Two cables leave the side of an instrument 25 mm above its carrier plate. While the carrier is lowered into a machine by hand, they must be kept from catching on the deck's edge. The user lays them in from the instrument's side, without tools.

Datum: the midpoint between two M4 tapped holes in the plate's top face, 16 mm apart along the plate's edge. The edge is 5 mm outboard of them. The instrument's housing begins 5.5 mm inboard, 6 mm above the plate. A post stands 13 mm from the midpoint along the edge, on one side. Outboard, 45 mm is free; upwards, 90 mm. The bracket has to take a 50 N knock at its top, towards the instrument. It is wiped with ethanol. Make 600 a year.

A C that opens towards the instrument lets the cables be pushed straight in. It stands 49.5 mm high, so its opening is centred on the 25 mm where they come out. The back is 33.5 mm outboard, and a 20 mm lip on top keeps the cables from lifting out.

The knock sets the sheet. 50 N at the top gives 50 × 48.5 = 2,425 N mm at the screws, where two 4.5 mm holes leave 16 mm of the 25 mm width. In 2 mm S235 steel that is 227 MPa, just below the 235 MPa yield, so a bracket from sheet at the thin end of its tolerance is to be tested; 1.5 mm would see about 400 MPa and bend.

The width of 25 mm just clears the post, by 0.5 mm. One laser-cut strip with two folds makes the piece, powder coated black. The free corners are rounded 3 mm to spare the cables and the hands.

CAD program (OpenSCAD, mm):

```openscad
// Cable bracket.

$fn = 96;

M4_CLEAR = 4.5;
TOP_R = 3;
STEEL_T = 2;  // one gauge up from 1.5 to bear a knock
STEEL_R = 1.6;
BRACKET_W = 25;
BRACKET_H = 49.5;
BRACKET_PITCH = 16;
BRACKET_TOE = 5.5;
BRACKET_BACK = -33.5;
BRACKET_LIP = 20;
eps = 0.01;

// Rounded outline in the xz plane, inset from the outer skin; it runs on past the toe.
module outline(inset) {
    r = STEEL_R + STEEL_T - inset;
    offset(r = r) offset(delta = -r)
        translate([BRACKET_BACK + inset, inset])
            square([BRACKET_TOE - BRACKET_BACK + 2 * (STEEL_T - inset) + inset,
                    BRACKET_H - 2 * inset]);
}

// A strip of sheet, bent round the foot, back and lip.
module folded(width) {
    rotate([90, 0, 0])
        linear_extrude(width, center = true)
            difference() {
                outline(0);
                outline(STEEL_T);
            }
}

// Plan of the strip from behind the back to end, with the corners at end rounded.
module plan(end) {
    hull() {
        translate([BRACKET_BACK - 1, -BRACKET_W / 2])
            square([1, BRACKET_W]);
        for (y = [-1, 1])
            translate([end - TOP_R, y * (BRACKET_W / 2 - TOP_R)])
                circle(TOP_R);
    }
}

difference() {
    intersection() {
        folded(BRACKET_W + 2);
        union() {
            // foot
            translate([0, 0, -1])
                linear_extrude(BRACKET_H / 2)
                    plan(BRACKET_TOE);
            // back and lip
            translate([0, 0, -1])
                linear_extrude(BRACKET_H + 2)
                    plan(BRACKET_BACK + BRACKET_LIP);
        }
    }
    for (y = [-1, 1])
        translate([0, y * BRACKET_PITCH / 2, -eps])
            cylinder(h = STEEL_T + 2 * eps, d = M4_CLEAR);
}
```
